- Centres an end cap on a soft, wound silicone actuator while the adhesive between them cures.
- The actuator's bore is 2.4 mm across. It is soft and must not be stretched.
- The cap is a flat disc; this piece is glued to its inner face, on the same axis.
- A drive link's tab, 0.18 x 1.0 mm in section, comes through the cap on the axis and needs a hold behind it.
- The link pushes and pulls 0.2 N at 280 Hz, and everything here moves with it, so mass is unwelcome.
- Live electrodes at up to 1,300 V end close by.
- 40 a year.

A full disc would centre the cap, but only its rim does any work. I cut a cross instead, with arms 0.6 mm wide, which has little more than half of a disc's area. The arm ends are rounded to a 2.36 mm circle, so they enter the 2.4 mm bore with 0.02 mm all round and don't stretch it.

The link's tab goes into a slot of 0.22 x 1.08 mm along one arm. That leaves walls of 0.19 mm beside it and a thin gap for glue. At 0.25 mm thick, the cross holds the tab over more depth than a thin cap could.

It is laser-cut from flat phenolic laminate, which is stiff, light and insulating.

The model, in build123d:

```python
"""Pilot. Enters the roll's bore, and takes the end of the connector's tab."""

from build123d import *

FRAME_T = 0.16
SLOT_W = FRAME_T + 0.04  # with room for glue and a sheet 8% over size
TAB_PLAY = 0.08  # along a slot, which needs a micromachining laser that holds 0.01
ROLL_BORE = 2.4  # the mandrel; wound tight, so that no air between the turns can spark, the roll is 4.3 across
PILOT_T, PILOT_ARM, PILOT_PLAY = 0.25, 0.6, 0.04  # centres the cap in the roll's bore
CONNECTOR_T, CONNECTOR_TAB = 0.18, 1.0
KEY_SLOT = (CONNECTOR_T + SLOT_W - FRAME_T, CONNECTOR_TAB + TAB_PLAY)  # for the connector's tab

with BuildPart() as pilot:
    with BuildSketch():
        Rectangle(ROLL_BORE, PILOT_ARM)
        Rectangle(PILOT_ARM, ROLL_BORE)
        Circle((ROLL_BORE - PILOT_PLAY) / 2, mode=Mode.INTERSECT)
        Rectangle(*KEY_SLOT, mode=Mode.SUBTRACT)
    extrude(amount=PILOT_T)

result = pilot.part
```
